A small tracked robot has two free-running front wheels, each overhung on an axle that turns in a mount on the hull; 440 axles are needed a year. Measured outward from the inside of the hull's wall, two 15 x 32 x 9 ball bearings lie at -21 to -12 mm and 4 to 13 mm, a 15 mm lip seal at 16.6 to 23.6 mm, and the wheel's hub, of 12 mm bore with a keyway for a 4 x 4 x 25 key, at 30 to 84 mm. The wheel must come off outward, and when the robot drops off a kerb in mud or rain it can put 800 N on the axle at 58 mm.

The load overhangs the outer bearing, so bending decides the steel. At that bearing's middle it is 800 x 49.5 = 40 N m, or about 120 MPa in the 15 mm diameter. At the step to 12 mm it is 22 N m, or about 133 MPa. Both are low for 42CrMo4, which leaves room for the notch at the step. I turn it from bar against the tailstock and leave it bare, greased against rust.

A 19 mm collar fills the 16 mm between the bearings and locates both inner rings. The bearing seats are 15.01 mm, for a light press. The same diameter runs on under the seal to 30 mm, where its shoulder stops the hub.

The 12 mm end stops at 83.5 mm, half a millimetre inside the hub's face. A washer under a screw in the M5 end thread therefore clamps the hub and not the axle. The keyseat is milled from 39.5 to 64.5 mm.

CAD program (OpenSCAD, mm):

```openscad
// Idler axle.

$fn = 96;

WIDTH = 508;
TRACK_W = 98;
WHEEL_HALF = 26;
TRACK_Y = (WIDTH - TRACK_W) / 2;
AXLE_END_D = 12;
AXLE_D = 15;
HULL_Y = 150;
SIDE_T = 3;
WALL_Y = HULL_Y - SIDE_T;
AXLE_COLLAR_D = 19;  // the collar, which bears on both inner rings
WHEEL_MID = TRACK_Y - WALL_Y;
HUB_IN = WHEEL_MID - WHEEL_HALF - 2;
HUB_OUT = WHEEL_MID + WHEEL_HALF;
THREAD = 0.8;  // ISO coarse pitch of M5
TIGHT = 0.01;
lead = 0.3;
eps = 0.01;

start = -21;
end = HUB_OUT - 0.5;

// A solid of revolution about z through [diameter, z] points.
module spun(points)
    rotate_extrude()
        polygon([for (p = points) [p[0] / 2, p[1]]]);

// A blind thread down from z = 0, with the tap drill two pitches deeper.
module tapped(d, pitch, depth) {
    core = d - pitch;
    bottom = depth + 2 * pitch;
    spun([
        [0, eps], [d, eps], [d, -depth], [core, -depth],
        [core, -bottom], [0, -bottom - 0.3 * core]
    ]);
}

// Shaft keyseat toward +x for a DIN 6885 key, 0.6 of the key's width deep.
module key_seat(d, w, mid, length) {
    reach = (length - w) / 2;
    floor_x = d / 2 - 0.6 * w;
    translate([floor_x, 0, mid])
        rotate([90, 0, 90])
            linear_extrude(d - floor_x)
                hull()
                    for (y = [-reach, reach])
                        translate([0, y]) circle(d = w);
}

module axle() {
    seat_d = AXLE_D + TIGHT;
    end_d = AXLE_END_D - 0.02;
    spun([
        [0, start],
        [seat_d - 2 * lead, start], [seat_d, start + lead],
        [seat_d, -12],
        [AXLE_COLLAR_D - 2 * lead, -12], [AXLE_COLLAR_D, -12 + lead],
        [AXLE_COLLAR_D, 4 - lead], [AXLE_COLLAR_D - 2 * lead, 4],
        [seat_d, 4],
        [seat_d, HUB_IN - lead], [seat_d - 2 * lead, HUB_IN],
        [end_d, HUB_IN],
        [end_d, end - lead], [end_d - 2 * lead, end],
        [0, end]
    ]);
}

difference() {
    axle();
    translate([0, 0, end]) tapped(5, THREAD, 12);
    key_seat(AXLE_END_D, 4, WHEEL_MID - 6, 25);
}
```
